This seal keeps hose water out of a mower's electronics housing, where a plastic lid closes on a plastic tub.

- The lid's groove follows the housing outline, with its middle 4.75 mm inside. Outline (x, y, corner radius) in mm from the rear axle's middle, mirrored in x: (40, -262, 80), (106, -249, 13), (109, -212, 12), (71, -204, 10), (71, -116, 14), (116, -80, 14), (113, 58, 15).
- The groove is 4.1 mm wide. When closed, its roof stands at z 171.5 above the ground and the tub's tongue, 2 mm wide, ends at z 169.2.
- Eleven screws hold the lid, up to 120 mm apart, and the lid bows between them, so the closing force must stay low.
- The housing is opened for service and closed again on the same seal.
- It is laid in by hand, 8,000 times a year.

With screws as much as 120 mm apart, a stiff seal would lift the lid instead of being squeezed. I choose a round cord in silicone of 40 Shore A: a circle touches on a narrow band first and so needs less force than a flat-sided section.

The closed gap is 171.5 - 169.2 = 2.3 mm. A cord of 3.1 mm is squeezed by 0.8 mm, or 26%, which leaves something for a bowed lid and for creep. Its section of 7.5 mm² fills about 80% of the 9.5 mm² between roof, tongue and groove walls, so the rubber has somewhere to go.

It is compression-moulded as a closed ring in the groove's own shape. There is no joint to leak, and it lies in the corners without being forced round them. The mould parts at the cord's flanks, which keeps flash off the two bands that seal.

The groove opens downward and is 1 mm wider than the cord, so a plain cord can drop out as the lid is lowered, get pinched beside the tongue and let water in. The cord therefore has 22 pairs of pips on its flanks, one about every 50 mm: 4.5 mm across the pair, to grip the walls of the 4.1 mm groove, 2 mm long and 1 mm high. A thumb presses them in. They lie at the mould's parting, clear of the bands that seal, and add 1.5 mm² to the section there, which then fills about 95% of its room. If the gap comes out tighter, the rubber can still go down beside the tongue, which is about 2 mm narrower than the groove.

The model, in build123d:

```python
"""Gasket."""

import math
from build123d import *

WALL = 2.5
FORE = [(40, -262, 80), (106, -249, 13), (109, -212, 12), (71, -204, 10), (71, -116, 14)]
BODY = [*FORE, (116, -80, 14), (113, 58, 15)]
TONGUE_Z = 169.2
STEP_Z = 174
GROOVE_Z = STEP_Z - WALL
GASKET_D, GASKET_IN = 3.1, 4.75  # a round cord of silicone, 40 Shore A, in the middle of its groove
GASKET_Z = (TONGUE_Z + GROOVE_Z) / 2
PIPS, PIP = 22, (2, 4.5, 1)  # pairs on the cord's flanks that grip the groove's walls: length, width across the pair, height
UP = (0, 0, 1)


def both(rows):
    """Rows for the +x side, followed by their mirror images."""
    return [*rows, *((-x, *rest) for x, *rest in reversed(rows) if x)]


def plan(half, z=0, inset=0):
    """The symmetric outline at height z, moved in by inset, with its corners rounded."""
    rows, corners = both(half), []
    for before, (x, y, r), after in zip(rows[-1:] + rows, rows, rows[1:] + rows[:1]):
        into, out = Vector(x - before[0], y - before[1]).normalized(), Vector(after[0] - x, after[1] - y).normalized()
        turn = math.atan2(into.cross(out).Z, into.dot(out))
        point = Vector(x, y, z) + Vector(UP).cross(into + out) * (inset / (1 + into.dot(out)))
        reach = max(r - inset * math.copysign(1, turn), 0.6) * math.tan(abs(turn) / 2) if r else 0
        corners.append((point - into * reach, into, point + out * reach))
    edges = []
    for (start, way, end), (following, _, _) in zip(corners, corners[1:] + corners[:1]):
        edges += [Edge.make_tangent_arc(start, way, end)] if start != end else []
        edges.append(Edge.make_line(end, following))
    return Face(Wire(edges))


path = plan(BODY, GASKET_Z, GASKET_IN).outer_wire()
with BuildPart() as gasket:
    with BuildSketch(Plane(path @ 0, x_dir=Vector(UP).cross(path % 0), z_dir=path % 0)):
        Circle(GASKET_D / 2)
    sweep(path=path)
    with Locations(*[Location(Plane(path @ s, x_dir=path % s, z_dir=UP)) for s in ((k + 0.5) / PIPS for k in range(PIPS))]):
        Box(*PIP)  # passes through the cord and stands out on both flanks

result = gasket.part
```
